- The last stop for a robot's turning waist: the pin hangs from the turning frame, 275 mm from the axis, and strikes a fixed post if the controller fails.
- Frame: a level underside with a 50 mm bore, chamfered 0.8 mm at its mouth, going up through a boss 85 mm high. The boss is open and reachable on top.
- Post: its striking face lies 9 to 65 mm below that underside, behind polyurethane buffers.
- A round housing that turns with the frame leaves 29 mm from the pin's centre toward the axis.
- In a full-speed overrun the post yields at up to 130 kN. The pin must outlast it with no lasting bend, even if struck at its lower end.
- Bore pressure: the frame is ductile iron.
- Dust and water; 1,000 a year.

The post is meant to give way, so this pin has to stay elastic at 130 kN. It hangs 52 mm down, which puts most of its length against the post's face.

Struck at its tip, it bends most a little inside the bore: 130 kN × about 60 mm over 12,200 mm³ gives 640 MPa. Mild steel would yield. 42CrMo4, quenched and tempered to 34 HRC, has a tensile strength near 1,050 MPa and still isn't brittle.

The shank is 84 mm long to spare the iron. The bore's edge then sees 130,000 / (50 × 84) × (4 + 6 × 52 / 84) = 240 MPa.

A 56 mm collar bears on the underside and just fits the 29 mm of room. A cone leads from it into the 46 mm head, which eases that step. Two corners under bending need a radius as well: the cone's foot, at 130,000 × 43 / 9,560 = 585 MPa, and the one between collar and shank, at 130,000 × 52 / 12,200 = 554 MPa. Left sharp, they would see two to four times that and could crack. The first has a 5 mm radius and the second one of 0.6 mm, which the bore's chamfer clears. So small a radius still more than doubles the stress in the skin, which may yield there. The section as a whole stays below the steel's yield point of about 900 MPa, so the pin stays straight, but that corner should be checked for cracks whenever a bent post is replaced. The shank ends 1 mm below the boss's top and has an M8 thread, so a screw and washer plate pull the collar tight. Everything is round and is turned from bar.

CAD program (CadQuery, mm):

```python
"""Stop pin."""

import cadquery as cq

LEAD = 0.8  # lead-in chamfer
PLAY = 0.04  # slip fits, off the shaft
PITCH = {3: 0.5, 4: 0.7, 5: 0.8, 6: 1, 8: 1.25, 10: 1.5, 12: 1.75, 16: 2, 20: 2.5, 24: 3}
STOP_PIN_D, STOP_PIN_H, STOP_SHANK_D, STOP_SHANK_H = 46, 52, 50, 84
STOP_COLLAR = (56, 4)
TAP_D, TAP_DEPTH = 8, 18


def turned(profile):
    """A profile (r, z) revolved about Z."""
    return cq.Workplane("XZ").polyline(profile).close().revolve(360, (0, 0), (0, 1))


def pilot_of(d, depth):
    """Diameter and full depth of the drill that starts a tapped hole."""
    return round(d - PITCH[d], 1), depth + 2 * PITCH[d]


pin_r = STOP_PIN_D / 2
collar_r = STOP_COLLAR[0] / 2
shank_r = (STOP_SHANK_D - 3 * PLAY) / 2

STOP_PIN_PROFILE = [
    (0, -STOP_PIN_H),
    (pin_r - LEAD, -STOP_PIN_H),
    (pin_r, -STOP_PIN_H + LEAD),
    (pin_r, -STOP_COLLAR[1] - 5),
    (collar_r, -STOP_COLLAR[1]),
    (collar_r, -LEAD),
    (collar_r - LEAD, 0),
    (shank_r, 0),
    (shank_r, STOP_SHANK_H - LEAD),
    (shank_r - LEAD, STOP_SHANK_H),
    (0, STOP_SHANK_H),
]
# Radii in the two corners under bending: the cone's foot, and between collar and shank, where the bore's chamfer clears it
STOP_PIN_RADII = [((pin_r, -STOP_COLLAR[1] - 5), 5), ((shank_r, 0), 0.6)]

part = turned(STOP_PIN_PROFILE)
for (corner_r, corner_z), r in STOP_PIN_RADII:
    part = (
        part.edges("%CIRCLE")
        .filter(lambda e: abs(e.radius() - corner_r) < 1e-3 and abs(e.Center().z - corner_z) < 1e-3)
        .fillet(r)
    )

pilot_d, pilot_depth = pilot_of(TAP_D, TAP_DEPTH)
bit = turned([
    (0, 0),
    (TAP_D / 2, 0),
    (TAP_D / 2, -TAP_DEPTH),
    (pilot_d / 2, -TAP_DEPTH),
    (pilot_d / 2, -pilot_depth),
    (0, -pilot_depth - 0.3 * pilot_d),
])

result = part.cut(bit.translate((0, 0, STOP_SHANK_H)))
```
